Two carriages of an air-driven clamp must move equally and in opposite directions, linked by one gear between their racks. The racks are module 2, 20°, 15 mm wide, with pitch lines 72 mm apart and their mid-plane 14 mm below a beam. The gear turns on a 12 mm shoulder screw under that beam, whose head leaves 20 mm free, and runs on a sintered bush 12 × 16 × 16 mm. Each rack loads it with 495 N, both in the same direction. Travel is 150 mm, back and forth, with little lubrication. Twelve a year.

Pitch lines 72 mm apart at module 2 give 36 teeth. The blank is turned from C45, its tips and bush seat in one chucking so that they run true, then hobbed and blackened.

The teeth are 13 mm wide, so the 15 mm racks cover them on both sides. One tooth carries 495 N, and 495 / (13 × 2 × 0.38) is about 50 MPa, so the teeth need no hardening for strength. Backlash is 0.2 mm.

A 28 mm hub brings the height to 19.6 mm, which leaves 0.4 mm of end play in the 20 mm gap. The 16 mm bore stops at a shoulder that locates the bush. The bush takes both tooth loads: 990 N over 12 × 16 mm is 5.2 MPa.

The part in build123d (millimetres):

```python
"""Pinion. z = 0 is the toothed face, which runs on the screw's head; the hub points up to the beam, whose underside is at z = 20."""

import math
from build123d import *

MODULE, TEETH, BACKLASH, PINION_W, PINION_H, PINION_HUB, PINION_BORE, PINION_BUSH_L = 2, 36, 0.2, 13, 19.6, 28, 16, 16
AXLE_D = 12
PINION_R = MODULE * TEETH / 2
PINION_PROFILE = [(PINION_BORE / 2 + 0.5, 0), (PINION_R + MODULE, 0), (PINION_R + MODULE, PINION_W), (PINION_HUB / 2, PINION_W), (PINION_HUB / 2, PINION_H - 0.5),
                  (PINION_HUB / 2 - 0.5, PINION_H), (AXLE_D / 2 + 0.5, PINION_H), (AXLE_D / 2 + 0.5, PINION_BUSH_L), (PINION_BORE / 2, PINION_BUSH_L), (PINION_BORE / 2, 0.5)]


def polar(r, angle, z=0):
    return (r * math.cos(math.radians(angle)), r * math.sin(math.radians(angle)), z)


def turned(profile):
    with BuildSketch(Plane.XZ) as half:
        Polygon(*profile, align=None)
    revolve(half.sketch, Axis.Z)


base, root = PINION_R * math.cos(math.radians(20)), PINION_R - 1.25 * MODULE

def half_gap(r):
    involute = lambda a: math.tan(a) - a
    return math.degrees(math.pi / 2 / TEETH + BACKLASH / 2 / PINION_R - involute(math.radians(20)) + involute(math.acos(min(base / r, 1))))

with BuildPart() as pinion:
    turned(PINION_PROFILE)
    with BuildSketch(mode=Mode.PRIVATE) as gap:
        with BuildLine():
            flanks = [[polar(r, s * half_gap(r))[:2] for r in (root, base, PINION_R + MODULE / 4, PINION_R + 1.3 * MODULE)] for s in (-1, 1)]
            for flank in flanks:
                Line(*flank[:2])
                ThreePointArc(*flank[1:])
            Line(flanks[0][0], flanks[1][0])
            Line(flanks[0][-1], flanks[1][-1])
        make_face()
    with BuildSketch():
        with PolarLocations(0, TEETH, start_angle=180 / TEETH):
            add(gap.sketch)
    extrude(amount=PINION_W, mode=Mode.SUBTRACT)

result = pinion.part
```
